A cook lifts a domed glass lid by this piece, often in an oven glove.

- The dome has 405 mm outside radius. Two fixings stand square to it, 51 mm either side of its crown, so each leans out 7.2°.
- At each fixing the handle rests on a soft seat, 13 mm across and 1.6 mm above the glass. A 4.2 mm rivet shank passes through 4 mm of handle and ends in a 7 mm tail, which needs a flat seat.
- Carry 50 N upward without lasting bend.
- Leave 25 mm for fingers over the middle 50 mm.
- Rise no more than 55 mm above the crown.
- Bear 180 °C, steam and washing.
- 50,000 a year, from tools in two halves.

A bow on two feet suits the two fixings. It is investment cast in stainless 304, which gives a rounded section and flat feet in one piece. The strap lies in one plane, so the wax die parts along its middle.

The section is a lens, 15 mm wide and 5 mm thick, comfortable under a glove. Its inner face stands 34.5 mm above the crown, and about 30 mm is left 25 mm to either side. The top is 39.5 mm above the crown.

The rivets stand 102 mm apart. As a simple beam between them the bow sees 50 × 102 / 4 = 1,275 N·mm; over a section modulus of about 35 mm³ that is 36 MPa, a small part of the steel's yield.

The feet turn outward, where a riveting tool can reach them. They are 4 mm thick, follow the 7.2° lean and end 7.5 mm past the rivets' axes.

The model, in CadQuery:

```python
"""Lid handle."""

from math import asin, degrees, tan
import cadquery as cq

strap_w, strap_t, strap_edge_r = 15, 5, 1.3
foot_t, foot_end_r, foot_round = 4, 13, 0.8
foot_root, foot_tip = 6, 7.5  # a foot is flat from foot_root before its rivet to foot_tip past it
dome_r = 405
dome_z = 91.5
fixing_x = 51
bow_half, bow_top, bow_arch, bow_heel = 37, 128.5, 18, 9
pad_t = 2
lid_hole_d = 4.2
squeeze = 0.2  # share by which the soft seat, pad_t thick when free, is squeezed under the foot


def on_dome(r, turn=0, radius=dome_r, top=dome_z):
    """A place on a dome (the glass, unless another is given), r from the axis: z is square to it, x points to the rim."""
    return (
        cq.Location((0, 0, 0), (0, 0, 1), turn)
        * cq.Location((0, 0, top - radius))
        * cq.Location((0, 0, 0), (0, 1, 0), degrees(asin(r / radius)))
        * cq.Location((0, 0, radius))
    )


fixings = [on_dome(fixing_x, turn) for turn in (0, 180)]
foot_lift = pad_t * (1 - squeeze)
bow_upright = cq.Location(cq.Plane((0, 0, dome_z), xDir=(0, 0, 1), normal=(0, 1, 0)))
bow_holes = [bow_upright**-1 * place * cq.Location((0, 0, foot_lift + foot_t / 2)) for place in fixings]


def strap_section(crown):
    """The strap's section, x across its width: flat at crown 0, a lens with round edges at crown 1."""
    edge_r = foot_t / 2 + (strap_edge_r - foot_t / 2) * crown
    half_t = (foot_t + (strap_t - foot_t) * crown) / 2
    x = strap_w / 2 - edge_r
    slope = 2 * (half_t - edge_r) / x
    x, y, _ = (cq.Vector(x, 0, 0) + cq.Vector(slope, 1, 0).normalized() * edge_r).toTuple()
    return (
        cq.Workplane()
        .moveTo(-x, y)
        .bezier([(0, y + slope * x), (x, y)], includeCurrent=True)
        .threePointArc((strap_w / 2, 0), (x, -y))
        .bezier([(0, -y - slope * x), (-x, -y)], includeCurrent=True)
        .threePointArc((-strap_w / 2, 0), (-x, y))
        .wire()
        .val()
    )


def strap(foot, half, reach, arch, heel, steps=30):
    """A handle that reaches along x, even about y = 0. foot: the middle of one foot, at its rivet.
    The strap hangs from its upper edge."""
    root = cq.Vector((foot * cq.Location((-foot_root, strap_w / 2, 0))).toTuple()[0])
    inward = cq.Vector((foot * cq.Location((-1, 0, 0))).toTuple()[0]) - cq.Vector(foot.toTuple()[0])
    corner = root + inward * ((half - root.y) / inward.y)
    trim = heel * tan(inward.getAngle(cq.Vector(1, 0, 0)) / 2)
    heel_start = corner - inward * trim
    heel_end = corner + cq.Vector(trim, 0, 0)
    edge = cq.Wire.assembleEdges(
        [
            cq.Edge.makeLine(root, heel_start),
            cq.Edge.makeTangentArc(heel_start, inward, heel_end),
            cq.Edge.makeLine(heel_end, cq.Vector(reach - arch, half, root.z)),
            cq.Edge.makeEllipse(
                half,
                arch,
                pnt=cq.Vector(reach - arch, 0, root.z),
                dir=cq.Vector(0, 0, -1),
                xdir=cq.Vector(0, 1, 0),
                angle1=0,
                angle2=90,
            ),
        ]
    )
    far, near = [], []
    for k in range(steps + 1):
        spot, ahead = edge.positionAt(k / steps), edge.tangentAt(k / steps)
        section = strap_section(min(k / 5, 1))
        for side, sections in ((1, far), (-1, near)):
            plane = cq.Plane(
                (spot.x, side * spot.y, root.z), xDir=(0, 0, -1), normal=(side * ahead.x, ahead.y, 0)
            )
            sections.append(section.moved(cq.Location(plane) * cq.Location((strap_w / 2, 0, 0))))
    end = (
        cq.Workplane("YZ", origin=(-foot_root, 0, 0))
        .slot2D(strap_w, foot_t)
        .extrude(foot_root + foot_tip)
        .intersect(cq.Workplane(origin=(foot_tip - foot_end_r, 0, 0)).cylinder(2 * foot_t, foot_end_r))
        .faces(">X")
        .edges()
        .fillet(foot_round)
    )
    end = cq.Workplane(obj=end.val().moved(foot))
    bow = cq.Solid.makeLoft(far + near[-2::-1])
    return cq.Workplane(obj=bow).union(end).union(end.mirror("XZ"))


# The lid handle before it is drilled, lying on its side.
casting = strap(bow_holes[0], bow_half, bow_top - dome_z, bow_arch, bow_heel)

drill = cq.Workplane().cylinder(2 * foot_t, lid_hole_d / 2).val()
handle = casting
for place in bow_holes:
    handle = handle.cut(cq.Workplane(obj=drill.moved(place)))

result = handle
```
